Needed: 800 a year of the spacer that holds two flat plates of a quadcopter 25 mm apart at its nose and tail. An M3 screw enters each end, reaching 7 mm in from below and up to 6.5 mm from above, and printed plastic sleeves are pushed over the post and must stay put by grip alone, on four ribs that close on a 5.4 mm circle inside a 6 mm bore. In flight it carries no more than 25 N along its axis, but crashes knock it sideways, and it works outdoors in dry weather.

A round post with a thread in each end is a plain turning job, and 6061-T6 aluminium is light and holds an M3 thread well. The surface is left bare.

The sleeves set the diameter. At 5.5 mm the post is 0.1 mm larger than the circle of the ribs, so they crush a little and grip. The first 5 mm at each end are knurled to give them something to bite. Between the knurls the post is waisted to 4.6 mm, which saves a little weight and lets the sleeve slide easily over the middle.

Both threads are 8.5 mm deep, which is more than either screw reaches, and the 2.5 mm tapping hole runs right through. The weakest section is where thread and waist overlap: 9.5 mm² of metal, or 2.6 MPa at 25 N. Small chamfers of 0.3 mm start the sleeves. Both ends are alike, so the post cannot go in upside down.

The model, in CadQuery:

```python
"""Long post."""

import cadquery as cq

LONG_POST = 25
POST_D, POST_WAIST, POST_KNURL, POST_CHAMFER, POST_THREAD = 5.5, 4.6, 5, 0.3, 8.5

length = LONG_POST

r, waist, c = POST_D / 2, POST_WAIST / 2, POST_CHAMFER
half = [(r - c, 0), (r, c), (r, POST_KNURL), (waist, POST_KNURL + 2 * (r - waist))]
profile = [(1.25, 0)] + half + [(x, length - z) for x, z in reversed(half)] + [(1.25, length)]

result = (
    cq.Workplane("XZ")
    .polyline(profile)
    .close()
    .revolve(360, (0, 0, 0), (0, 1, 0))
    .cut(cq.Workplane("XY").circle(1.5).extrude(POST_THREAD))
    .cut(cq.Workplane("XY", origin=(0, 0, length)).circle(1.5).extrude(-POST_THREAD))
)
```
